Between a robot's roll reducer and its forearm we need a connecting piece. Zero is the reducer's output face; plus is toward the forearm.

- Output: rim 160 mm across, eight M10 threads on a 118 mm circle, at ±16° and ±48° about top and bottom.
- Fixed parts: the reducer's case ends at −6. The elbow's nose ends at −3, with an opening 225 mm across that needs covering.
- Forearm: seated at +51, with a spigot 139.9 mm across and 5 mm long, and twelve holes for M8 on a 186 mm circle, evenly spaced, the first 15° either side of top.
- A 32 mm tube turns in the middle. A 32 × 47 × 7 seal must keep the reducer's grease from passing along it, and old grease needs a way out at the side.
- Zero: a gauge with two 6 mm pins sets the joint. One pin enters the elbow's left side, seen toward the forearm, at −43; the other needs a hole in this part, in line with it at +11.

Estimated tilting moment 1,400 N m, roll torque 600 N m. It hangs far out on the arm, so weight matters. 400 a year.

Everything here is round, so I turn it from 6061-T6, light and strong enough for the threads.

At the back a 4 mm deep recess centres on the 160 mm rim. The outside starts at 232 mm, which covers the 225 mm opening with a 2 mm running gap, and tapers to 212 mm at the forearm.

A 28 mm web carries the M10 screws. In front of it a pocket, 140 mm across and 23 mm deep, takes the forearm's spigot and leaves 18 mm for the screw heads. The M8 threads are 18 mm deep. Tilting loads the worst of them with 4 × 1,400 / (12 × 0.186) = 2.5 kN.

The seal sits in the web's front. Behind it the 38 mm bore leads grease to a radial way with an M12 plug, placed in the gap between the two groups of screws. The reducer's face takes flange sealant round the M10 screws at assembly, or grease would creep through their holes into the forearm.

The model, in build123d:

```python
"""Forearm hub, about z. The reducer's output face, the brief's zero, lies at z = 203; +z leads to the forearm, and +y is the top."""

import math
from types import SimpleNamespace as Sizes
from build123d import *

LEAD = 1  # lead-in of seats and pilots
POINT = math.tan(math.radians(20))  # a carbide drill's point, in radii
ZERO_HOLE = (6, 6)  # one each side of every joint; a gauge with two pins enters both when the joint is at zero
THREAD_PITCH = {3: 0.5, 4: 0.7, 5: 0.8, 6: 1, 8: 1.25, 10: 1.5, 12: 1.75, 16: 2, 20: 2.5}
TAP_DRILL = {3: 2.5, 4: 3.3, 5: 4.2, 6: 5, 8: 6.8, 10: 8.5, 12: 10.2, 16: 14, 20: 17.5}
CLEARANCE = {3: 3.4, 4: 4.5, 5: 5.5, 6: 6.6, 8: 9, 10: 11, 12: 13.5, 16: 17.5, 20: 22}
TUBE_SEAL = (32, 47, 7)


def polar(r, angle):
    return (r * math.cos(math.radians(angle)), r * math.sin(math.radians(angle)))


def ring(circle, count, start=0):
    """Points evenly spaced on a pitch circle."""
    return [polar(circle / 2, start + 360 * k / count) for k in range(count)]


def groups(circle, middles, angles):
    """Points on a pitch circle, in groups about the given directions."""
    return [polar(circle / 2, middle + angle) for middle in middles for angle in angles]


J4_REDUCER = Sizes(flange=222, body=188, hub=160, case=(6, 62), lip=(32, 52), gears=(64, 72), bore=50, seat="6809", crank=16, cranks=2, pins=52, module=1.25, sun=61, planet=37,
                   bolt=8, bolts=ring(208, 16, 11.25), stud=10, studs=groups(118, (90, 270), (-48, -16, 16, 48)), seal=(146, 2.5))  # sized by the forearm's tilting moment
HUB_PILOT = 4  # a link's recess takes this much of the carrier
NOSE = [(130, 98), (130, 172), (120, 200)]  # the elbow's nose: radius, z
J4_FACE = 203
HUB_END, HUB_ROOT_D, HUB_END_D, HUB_RECESS, HUB_WEB = 254, 232, 212, 140, 28
ROOT_SCREWS = ring(186, 12, 15)
J5_TUBE_D = 32
TREE = []  # the machined features of the piece being built, in order: its programs are written from them


def record(kind, face=Plane.XY, **sizes):
    TREE.append(Sizes(kind=kind, face=face, **sizes))


def corner(points, k):
    """A corner of a polygon, the two ways that lead from it, and its size."""
    before, here, after = (Vector(*points[(k + step) % len(points)][:2]) for step in (-1, 0, 1))
    return here, (before - here).normalized(), (after - here).normalized(), points[k][2] if len(points[k]) > 2 else 0


def chamfered(points):
    """The plain corners of a polygon of (u, v) or (u, v, chamfer)."""
    found = [corner(points, k) for k in range(len(points))]
    return [(round(p.X, 4), round(p.Y, 4)) for here, back, on, size in found for p in ((here + back * size, here + on * size) if size else (here,))]


def outline(points, plane=Plane.XY):
    """A sketch through (u, v) or (u, v, corner radius)."""
    ends, edges = [], []
    for k in range(len(points)):
        here, back, on, radius = corner(points, k)
        half = math.radians(back.get_angle(on)) / 2
        ends.append([here + way * radius / math.tan(half) for way in (back, on)])
        if radius:
            edges.append(Edge.make_three_point_arc(ends[-1][0], here + (back + on).normalized() * radius * (1 / math.sin(half) - 1), ends[-1][1]))
    edges += [Edge.make_line(a[1], b[0]) for a, b in zip(ends, ends[1:] + ends[:1]) if (a[1] - b[0]).length > 1e-6]
    face = Face(Wire(edges))
    return plane.location * (face if face.normal_at().Z > 0 else -face)


def facing(way, at=(0, 0, 0), x=None):
    """A plane that looks along +X, -X, +Y, -Y, +Z or -Z. Its u is the piece's x, or y if it looks along x."""
    normal = Vector(*((-1 if way[0] == "-" else 1) * (way[1] == name) for name in "XYZ"))
    return Plane(at, x or ((0, 1, 0) if way[1] == "X" else (1, 0, 0)), normal)


def spin(points, at=Plane.XY, mode=Mode.ADD):
    """Revolves (radius, height) or (radius, height, corner radius) about the plane's normal."""
    revolve(at.location * outline(points, Plane.XZ), Axis(at.origin, at.z_dir), mode=mode)


def turned(points, ground=(), bored=()):
    """A turned body about z, through (radius, z) or (radius, z, chamfer). ground, bored: the outer and inner diameters that are ground."""
    record("turned", points=chamfered(points), ground=ground, bored=bored)
    spin(chamfered(points))


def sink(face, points, profile):
    """Cuts a revolved hole at each point of a face."""
    hole = Solid.revolve(outline(profile, Plane.XZ), 360, Axis.Z)
    add([face.location * Pos(*p) * hole for p in points], mode=Mode.SUBTRACT)


def drilled(face, points, d, depth, through=True, ream=False, above=0):
    record("drilled", face, points=points, d=d, depth=depth, through=through, ream=ream, above=above)
    if through:
        sink(face, points, [(0, above), (d / 2, above), (d / 2, -depth), (0, -depth)])
    else:
        pilot = (d - 0.2 * ream) / 2
        step = [(pilot, -depth), (pilot, -depth - 2)] if ream else []
        sink(face, points, [(0, above), (d / 2, above), (d / 2, -depth), *step, (0, -depth - 2 * ream - pilot * POINT)])


def tapped(face, points, size, depth, through=False):
    """Coarse threads; a blind one is drilled three pitches deeper."""
    record("tapped", face, points=points, size=size, depth=depth, through=through)
    core, deep = TAP_DRILL[size] / 2, depth + 3 * THREAD_PITCH[size]
    end = [(0, -depth)] if through else [(core, -depth), (core, -deep), (0, -deep - core * POINT)]
    sink(face, points, [(0, 0), (size / 2, 0), (size / 2, -depth), *end])


def tap_depth(size, engaged):
    """One and a half pitches past the screw's tip, to the next half millimetre."""
    return math.ceil(2 * engaged + 3 * THREAD_PITCH[size]) / 2


def plugged_way(face, size, depth):
    """A way for the grease, shut by a pipe plug that seals in its thread."""
    record("plugged way", face, size=size, depth=depth)
    core, deep = TAP_DRILL[size] / 2, tap_depth(size, size)
    sink(face, [(0, 0)], [(0, 2), (size / 2, 2), (size / 2, -deep), (core, -deep), (core, -depth), (0, -depth - core * POINT)])


def zero_hole(face):
    record("zero hole", face)
    r, depth = ZERO_HOLE[0] / 2, ZERO_HOLE[1]
    sink(face, [(0, 0)], [(0, 2), (r, 2), (r, -depth), (0, -depth - r * POINT)])


HUB_WEB_X = J4_FACE + HUB_WEB


def hub_side(way, z):
    """A place on the cone of the forearm's hub."""
    nose = NOSE[2][1] + 2
    return facing(way, (0, 0, z)).offset((HUB_ROOT_D + (HUB_END_D - HUB_ROOT_D) * (z - nose) / (HUB_END - nose)) / 2)


J4_DRAIN = hub_side("-X", J4_FACE + 11)

j4, (_, seal, width), rear, nose = J4_REDUCER, TUBE_SEAL, J4_FACE - HUB_PILOT, NOSE[2][1] + 2
with BuildPart() as hub:
    turned([(J5_TUBE_D / 2 + 3, J4_FACE, 1), (j4.hub / 2, J4_FACE), (j4.hub / 2, rear, LEAD), (j4.hub / 2 + 8, rear, 0.5), (j4.hub / 2 + 8, nose), (HUB_ROOT_D / 2, nose, 1.5), (HUB_END_D / 2, HUB_END, 1.5),
            (HUB_RECESS / 2, HUB_END, LEAD), (HUB_RECESS / 2, HUB_WEB_X), (seal / 2, HUB_WEB_X, 0.8), (seal / 2, HUB_WEB_X - width), (J5_TUBE_D / 2 + 3, HUB_WEB_X - width)])
    drilled(Plane.XY.offset(HUB_WEB_X), j4.studs, CLEARANCE[j4.stud], HUB_WEB)
    plugged_way(J4_DRAIN, 12, -J4_DRAIN.origin.X - J5_TUBE_D / 2)
    zero_hole(hub_side("+X", J4_FACE + 11))
    tapped(Plane.XY.offset(HUB_END), ROOT_SCREWS, 8, 18)

result = hub.part
```
